Closes and carries the front end of a small music box drum. Datum: the face of the cap that looks forward, z=0, with z running back into the drum.

In front is a fixed brass bearing with a 2.5 mm bore, round for 2.1 mm of its depth. Its flat end, 4.4 mm across, stands at z=−0.04 and takes thrust of up to 14 N when the drive is blocked. In play the drum presses sideways with up to 2.5 N and turns four times a minute.

Behind is a rolled brass shell, 12.4 mm outside with a 0.6 mm wall, whose end lies at z=0.8. Its seam is slightly open and must be held shut. Comb teeth pass over the shell from z=2.1, so nothing outside it may reach that far. Keep within 10 mm of the axis. We build 500,000 a year; it runs indoors with a little grease.

A slow, lightly loaded bearing against brass suits acetal, and moulding makes journal, flange and shell seat in one piece.

The journal is 2.45 mm across, 0.05 mm smaller than the bore, and 2 mm long, so it stays in the bore's round part. Its end is chamfered to find the hole. The flange round it, 15.2 mm across, is the thrust face.

On the back, a groove 0.9 mm deep takes the shell. Its outer lip is 0.1 mm smaller than the shell on the diameter, so pressing the cap on draws the seam shut; a chamfer leads the shell in. The spigot inside only guides, and tapers for the mould.

The flange ends at z=1.7, 0.4 mm before the first comb tooth. The spigot is hollow with a 1.2 mm wall, and the floor behind the journal is 1.4 mm, so the walls are nearly even and sink little.

The model, in CadQuery:

```python
"""Front cap."""

import math
import cadquery as cq

DRAFT = 1
SHELL_D = 12.4
SHELL_T = 0.6
FLANGE_D = 15.2
FLANGE_T = 1.7
GROOVE = 0.9
LEAD_IN = 0.3
SPIGOT_L = 3
CAP_WALL = 1.2
CAP_GRIP = 0.1
PLAY, JOURNAL_L = 0.05, 2  # play on the diameter, in the brass bearing's bore
PIVOT_BORE = 2.5
SLOPE = math.tan(math.radians(DRAFT))


def rounded(*corners):
    """A polygon from corners (x, y) or (x, y, radius)."""
    points = [corner[:2] for corner in corners]
    outline = cq.Sketch().polygon(points + points[:1])
    for x, y, radius in [corner for corner in corners if len(corner) == 3]:
        outline = outline.vertices(cq.selectors.NearestToPointSelector((x, y, 0))).fillet(radius).reset()
    return outline


def spigot(face, way, floor):
    """Section of a cap: a lip that draws the shell's seam shut, its groove, a tapered spigot that only guides, and its hollow."""
    lip, r, bottom, tip = (SHELL_D - CAP_GRIP) / 2, SHELL_D / 2 - SHELL_T, face - way * GROOVE, face + way * SPIGOT_L
    return [(lip + 0.2, face), (lip, face - way * LEAD_IN), (lip, bottom), (r, bottom), (r - SPIGOT_L * SLOPE, tip - way * 0.8),
            (r - 0.3, tip), (r - CAP_WALL + 0.1, tip), (r - CAP_WALL, floor, 0.4)]


r, journal = FLANGE_D / 2, (PIVOT_BORE - PLAY) / 2
section = rounded((0, -JOURNAL_L), (journal - LEAD_IN, -JOURNAL_L), (journal, LEAD_IN - JOURNAL_L), (journal, 0),
                  (r, 0, 0.4), (r, FLANGE_T), *spigot(FLANGE_T, 1, FLANGE_T - 0.3), (0, FLANGE_T - 0.3))
cap = cq.Workplane("XZ").placeSketch(section).revolve(360, (0, 0, 0), (0, 1, 0))

result = cap
```
